This plate is one side of a rope climber and carries its gearbox. Datum: the pinion's axis on the plate's inner face; y toward the rear cover (inside at y=112), z up, x outward. The deck's underside is at z=241, with M6 screws from above at x=−20, y=−7 and 39.

Outside sits the gearbox: 55 mm pilot, four M6 on a 65 mm circle at 45 degrees. Two fixed axles with 15 mm ends stand at z=±63 and carry gears that mesh with the pinion. Inside, a grease case seals on the plate, 49.2 mm around and between the axles, with M4 lugs of 6 mm radius at z=±117. A lever pivot needs M6 at (58, −105), and a spring bar M5 at (96.9, −10) and (96.9, −26).

Loads: half of 690 N up into the deck, 12 N m from the gearbox, 0.5 kN on the lower axle. Damp. 60 yearly.

Gear mesh decides how this plate is made. The outline can be laser-cut from 4 mm 5052 and folded, but the pilot and both axle seats are then bored in one set-up, so the 63 mm centres don't depend on the laser or the fold.

The top folds inward to a flange that lies under the deck. Rope pull presses it upward, so the two M6 screws only locate it; their clinch nuts sit in the flange. On an axle seat, 500 N over 15 x 3 mm of full contact is about 11 N/mm², so 4 mm is ample.

Two windows save weight. They must not open the grease case, so one starts at y=54, outside its 49.2 mm rim, and the other at z=130, above the upper lug. M4 clinch nuts take the case's screws. Anodising suits the damp and leaves the seats bare of paint.

The model, in CadQuery:

```python
"""Drive plate."""

import math
import cadquery as cq

SIDES = (-1, 1)
CLEAR = {3: 3.4, 4: 4.5, 5: 5.5, 6: 6.6, 8: 9}  # clearance holes
CLINCH = {3: (4.2, 6.3, 1.5), 4: (5.4, 7.9, 2), 5: (6.4, 8.7, 2), 6: (8.7, 11, 4)}  # clinch nuts: hole, body, height
DECK_Z = 961
ROPE_Y = -309
CAPSTAN_R = 40
MODULE = 1.5
PINION_TEETH = 24
GEAR_TEETH = 60
GEAR_CENTRES = MODULE * (PINION_TEETH + GEAR_TEETH) / 2
HOIST_Y, HOIST_Z = ROPE_Y - CAPSTAN_R, 720
HOIST_T, HOIST_R, HOIST_FLANGE, HOIST_BOLT = 4, 5, 27, 20
HOIST_PLATE_Y, HOIST_TOP_Y, HOIST_PLATE_Z, HOIST_BOLT_Y = (-401, -242), -262, 592, (-356, -310)
AXLE_END_D = 15
WORM_PILOT = 55
WORM_BOLT_R = 32.5
KEEPER_SCREW = GEAR_CENTRES + 54
ROLLERS = {"pinch": (36, 7, 9), "feed": (34, 22, 23)}  # diameter, width, sleeve
ROLLER_Y, ROLLER_Z = ROPE_Y + ROLLERS["pinch"][0] / 2, HOIST_Z - GEAR_CENTRES
LEVER_BACK = 22
LEVER_ROLLER = 42
LEVER_SPRING = 87
PIVOT_Z = ROLLER_Z - LEVER_ROLLER
BAR_W = 20
BAR_GAP = 6.9
BAR_SCREW = 8
BAR_Y = ROLLER_Y + LEVER_BACK + BAR_GAP + BAR_W / 2
LOCK_Z = 850


def flange(y, z, length, leg, t, r):
    """A bend of 90 degrees and its leg, toward -x; it runs from y toward -y, on the sheet's edge at height z."""
    c = math.sqrt(0.5)
    return (
        cq.Workplane("XZ", origin=(0, y, z))
        .moveTo(t, 0)
        .threePointArc((-r + (r + t) * c, (r + t) * c), (-r, r + t))
        .lineTo(-r - leg, r + t)
        .lineTo(-r - leg, r)
        .lineTo(-r, r)
        .threePointArc((-r + r * c, r * c), (0, 0))
        .close()
        .extrude(length)
    )


def hoist_plate():
    """x = 0 is the face toward which the top folds; the pinion's axis is the x axis."""
    (y0, y1), top, foot = [y - HOIST_Y for y in HOIST_PLATE_Y], DECK_Z - HOIST_T - HOIST_R - HOIST_Z, HOIST_PLATE_Z - HOIST_Z
    y2, waist = HOIST_TOP_Y - HOIST_Y, LOCK_Z - HOIST_Z
    plate = (
        cq.Workplane("YZ")
        .polyline([(y0, top), (y0, foot + 30), (y0 + 45, foot), (y1, foot), (y1, waist - 15), (y2, waist + 5), (y2, top)])
        .close()
        .extrude(HOIST_T)
    )
    plate = plate.edges("|X").filter(lambda e: e.Center().y > 0 and e.Center().z < top - 1).fillet(15)
    plate = plate.edges("|X").filter(lambda e: e.Center().y < 0 and e.Center().z < top - 1).fillet(25)
    windows = (
        cq.Workplane("YZ")
        .moveTo(74, 60)
        .rect(40, 96)
        .moveTo(4, 172)
        .rect(56, 84)
        .extrude(HOIST_T)
        .edges("|X")
        .fillet(15)
    )
    return (
        plate.union(flange(y2, top, y2 - y0, HOIST_FLANGE, HOIST_T, HOIST_R))
        .copyWorkplane(cq.Workplane("XY", origin=(0, 0, DECK_Z - HOIST_Z)))
        .pushPoints([(-HOIST_BOLT, y - HOIST_Y) for y in HOIST_BOLT_Y])
        .hole(CLINCH[6][0], 2 * HOIST_T)
        .copyWorkplane(cq.Workplane("YZ", origin=(HOIST_T, 0, 0)))
        .pushPoints([(0, s * GEAR_CENTRES) for s in SIDES])
        .hole(AXLE_END_D)
        .pushPoints([(ROLLER_Y - HOIST_Y, PIVOT_Z - HOIST_Z)])
        .hole(CLEAR[6])
        .pushPoints([(BAR_Y - HOIST_Y, PIVOT_Z + LEVER_SPRING + s * BAR_SCREW - HOIST_Z) for s in SIDES])
        .hole(CLEAR[5])
        .cut(windows)
    )


def make_drive_plate():
    return (
        hoist_plate()
        .copyWorkplane(cq.Workplane("YZ", origin=(HOIST_T, 0, 0)))
        .pushPoints([(0, 0)])
        .hole(WORM_PILOT)
        .copyWorkplane(cq.Workplane("YZ", origin=(HOIST_T, 0, 0)))
        .polarArray(WORM_BOLT_R, 45, 360, 4)
        .hole(CLEAR[6])
        .pushPoints([(0, s * KEEPER_SCREW) for s in SIDES])
        .hole(CLINCH[4][0])
    )


result = make_drive_plate()
```
